- Anchors one end of a wire rope that stops a vehicle's service door from being forced past 120°.
- The same piece serves both ends of the rope: on the inside of a 3 mm steel door, and on a 5 mm steel floor behind it.
- The rope is 3 mm thick, and its loop is swaged on through the anchor. Its line lies 9 mm from the sheet at both ends.
- A hand pushing the open door with 100 N at its edge puts about 0.4 kN on the rope, in a direction that changes as the door swings.
- The outside of the door must stay smooth.
- 320 a year; dry halls.

A bolted eye would show on the outside of the door, so this is a small tab that stands on edge and is welded on. It is laser cut from 3 mm S235, the same steel as door and floor.

The hole is 6 mm, room for a 3 mm rope to turn through, and lies 9 mm above the foot. The tab is 16 mm high with 7 mm corner radii, which leaves 4 mm of metal over the hole and no sharp corner in the outline. The rope's loop also bears on the edges where hole and rim meet the tab's faces. Left square, as the laser cuts them, these would chafe its wires, so they are rounded by 0.5 mm on both faces before the tab is welded on. Only the edges along the foot stay square.

The worst pull is across the sheet's thickness. Then 0.4 kN at 9 mm bends the foot with 3.6 N m. A foot 24 mm long and 3 mm thick takes that at 100 MPa, well under the 235 where it yields. The same width gives the weld its length.

The part in FreeCAD (millimetres):

```python
"""Stay eye."""

import FreeCAD as App
import Part
from FreeCAD import Vector

SKIN = 3
STAY_EYE = (24, 16, 9)


def make_stay_eye():
    # On each door and on the floor behind it
    width, height, hole = STAY_EYE
    eye = Part.makeBox(width, height, SKIN, Vector(-width / 2, 0, 0))
    corners = [
        e for e in eye.Edges
        if e.CenterOfMass.y > height - 1 and abs(e.CenterOfMass.z - SKIN / 2) < 1
    ]
    eye = eye.makeFillet(7, corners)
    eye = eye.cut(Part.makeCylinder(6 / 2, SKIN + 2, Vector(0, hole, -1)))
    # The rope's loop bears on the edges of hole and rim; those along the foot stay square
    rims = [
        e for e in eye.Edges
        if e.CenterOfMass.y > 1 and abs(e.CenterOfMass.z - SKIN / 2) > 1
    ]
    return eye.makeFillet(0.5, rims)


result = make_stay_eye()
Part.show(result)
```
